Between the gripper's two beams we need a floor for the left-hand electrics. The beams run along X, their inner faces at y = ±256 and outer faces at ±296. Each has an 8 mm slot for M6 nuts in its underside, at y = ±276. Take the undersides as z = 0 and the middle of the bay as x = 0.

On the floor stand, all with M4:
- two cable ducts: x = -208.5 and -132.5, and x = 172.5 and 248.5, each at y = ±205
- an input module: (0.5, 184), (40.5, 184), (20.5, 36)
- another: (0.5, -130), (40.5, -130), (20.5, 18)
- a vacuum switch: (272.5, 44), (272.5, 80)

Together with cables they weigh about 2 kg, and the robot accelerates at 5 m/s². The carried panel comes up to 12 mm below the beams. We build ten grippers a year, with one of these in each.

With only 12 mm down to the panel, the floor has to be thin. I use 2 mm 5052 sheet screwed under the beams: with M4 screws that end 6 mm below it, 4 mm stays free.

Flat 2 mm sheet would be limp over the 512 mm between the beams. Both ends are therefore folded up into 20 mm lips that run from beam to beam. The lips are 504 mm long and stop 4 mm short of each beam. The flat edges carry on under the beams to the full 592 mm. They are set back 7 mm from the tray's ends, so that they stay clear of the bends.

Six M6 screws hold it, three in each beam, at x = -270, 0 and 270. The tray is 601 mm long and takes in every foot on the list. All holes are laser-cut with the outline, so a changed layout of the electrics only needs a new cutting file.

The part in CadQuery (millimetres):

```python
"""Left tray. z = 0 is its own underside, 2 mm below the undersides of the beams; x and y are as in the brief."""

import cadquery as cq

PROFILE_W = 40
PROFILE_H = 80
FACE = PROFILE_W / 2  # from the middle to a broad face
TOP = 100  # top of the beams, over the lips of the suction cups that hold the carried panel
BOTTOM = TOP - PROFILE_H
BEAM_Y = 276
BEAM_IN, BEAM_OUT = BEAM_Y - FACE, BEAM_Y + FACE
CLEAR = {4: 4.5, 5: 5.5, 6: 6.6, 8: 9, 10: 11}  # clearance holes
TRAY_X, TRAY_T, TRAY_R, TRAY_LIP, TRAY_RELIEF = (232, 833), 2, 2, 20, 3
TRAY_MID, TRAY_L, TRAY_LIP_L = sum(TRAY_X) / 2, TRAY_X[1] - TRAY_X[0], 2 * BEAM_IN - 8
TRAY_SCREWS = [(x, s * BEAM_Y) for x in (-270, 0, 270) for s in (-1, 1)]
DUCT_W = 56
DUCT_HOLES = [(a * (DUCT_W / 2 + 10), b * 205) for a in (-1, 1) for b in (-1, 1)]
OUTER_DUCT_X, INNER_DUCT_X = 703, -322
MODULE_FEET = [(7, -20), (7, 20), (155, 0)]
MODULES = [((-512, 191), -90), ((-512, -137), 90), ((484, -62), 0)]  # bus end and heading: far left, near left, right
VALVES_AT = (348, -24)
VALVE_FEET = [(a * 26, 112) for a in (-1, 1)]
VALVE_LUGS = [(a * 38, -44) for a in (-1, 1)]
VACUUM_SWITCH_AT = (-260, 62)
VACUUM_SWITCH_FEET = (-18, 18)
UP = (True, True, False)


def module_place(k):
    (x, y), heading = MODULES[k]
    return cq.Location((x, y, BOTTOM), (0, 0, 1), heading)


def tray_holes(side):
    """M4 holes for what stands on the left (-1) or right (1) tray, from the tray's middle."""
    ducts = [OUTER_DUCT_X] if side > 0 else [-OUTER_DUCT_X, INNER_DUCT_X]
    spots = [(x + a, b) for x in ducts for a, b in DUCT_HOLES]
    spots += [(module_place(k) * cq.Location((x, y, 0))).toTuple()[0][:2] for k in ([2] if side > 0 else [0, 1]) for x, y in MODULE_FEET]
    spots += [(VALVES_AT[0] + x, VALVES_AT[1] + y) for x, y in VALVE_FEET + VALVE_LUGS] if side > 0 else [(VACUUM_SWITCH_AT[0], VACUUM_SWITCH_AT[1] + y) for y in VACUUM_SWITCH_FEET]
    return [(round(x - side * TRAY_MID, 3), round(y, 3)) for x, y in spots]


side = -1

inside = (
    cq.Workplane("XY", origin=(0, 0, TRAY_T))
    .box(TRAY_L - 2 * TRAY_T, TRAY_LIP_L, TRAY_LIP, centered=UP)
    .edges("|Y and <Z")
    .fillet(TRAY_R)
)
part = (
    cq.Workplane("XY")
    .box(TRAY_L, TRAY_LIP_L, TRAY_LIP, centered=UP)
    .edges("|Y and <Z")
    .fillet(TRAY_R + TRAY_T)
    .cut(inside)
)
# the edges that lie under the beams
part = part.union(
    cq.Workplane("XY").box(TRAY_L - 2 * (TRAY_T + TRAY_R + TRAY_RELIEF), 2 * BEAM_OUT, TRAY_T, centered=UP)
)
for d, spots in ((CLEAR[6], TRAY_SCREWS), (CLEAR[4], tray_holes(side))):
    part = part.cut(cq.Workplane("XY").pushPoints(spots).circle(d / 2).extrude(TRAY_LIP / 2, both=True))

result = part
```
